In a vacuum switch, this part catches the metal vapour of the arc before it coats the ceramic wall. It is brazed on a flat copper flange, 60 mm across, round a 38 mm stem head; take that flange face as zero. The contacts meet at 14.2 mm and open upward by 3 mm, 4 at most. The ceramic has a 60 mm bore and runs from 8.3 to 58.3 mm. A moving cup, 42 mm across, stands inside it from 27.2 to 49.2 mm with the switch closed. The shield is at the fixed contact's potential, so a 40 kV impulse can appear between it and the moving cup. The stem carries 1,250 A of alternating current. Make 20,000 a year.

Non-magnetic 304L is hardly heated by the alternating field, and stands the brazing furnace. A cup of 0.6 mm sheet is drawn in stages, pierced and trimmed, then tumbled, because a burr would raise the electric field.

The diameter is a compromise between two gaps. At 51 mm outside, the wall stands 3.9 mm from the moving cup, more than the nominal 3 mm contact gap. The rim is rolled outward and down to a 1.5 mm radius, so the cut edge faces away from the moving side. That brings it to 55.8 mm across, 2.1 from the ceramic.

The 40 mm height reaches 25.8 mm beyond the closed contact faces. It ends 9.2 mm short of the moving cup's rim, so the two rims don't face each other. The 38.2 mm hole centres the shield on the stem head.

The model, in OpenSCAD:

```openscad
// Main shield. Stands on the fixed stem's flange. Its rim is rolled out and down, so that no cut edge faces the moving side.

$fn = 180;

BRAZE_PLAY = 0.2;  // on the diameter of a brazed seat
HEAD_D = 38;
THIN_T = 0.6;  // sheet of the shields
THIN_R = 1.8;  // outside corner radius of the shields
SHIELD_D = 51;
SHIELD_H = 40;
CURL_R = 1.5;

// Points of an arc around [x, y], from angle a to angle b.
function arc(x, y, r, a, b, n = 24) =
    [for (i = [0:n]) let (w = a + (b - a) * i / n) [x + r * cos(w), y + r * sin(w)]];

// Section of a drawn cup that stands on its pierced floor, with its rim rolled out and down.
module shield_profile(d, height, t, radius, hole, curl) {
    corner_x = d / 2 - radius;
    curl_x = d / 2 - t + curl;
    curl_z = height - curl;

    polygon(concat(
        [[hole / 2, 0]],
        arc(corner_x, radius, radius, -90, 0),       // outside corner
        arc(curl_x, curl_z, curl - t, 180, 0),       // inside of the curl
        arc(curl_x, curl_z, curl, 0, 180),           // outside of the curl
        arc(corner_x, radius, radius - t, 0, -90),   // inside corner
        [[hole / 2, t]]
    ));
}

rotate_extrude()
    shield_profile(SHIELD_D, SHIELD_H, THIN_T, THIN_R, HEAD_D + BRAZE_PLAY, CURL_R);
```
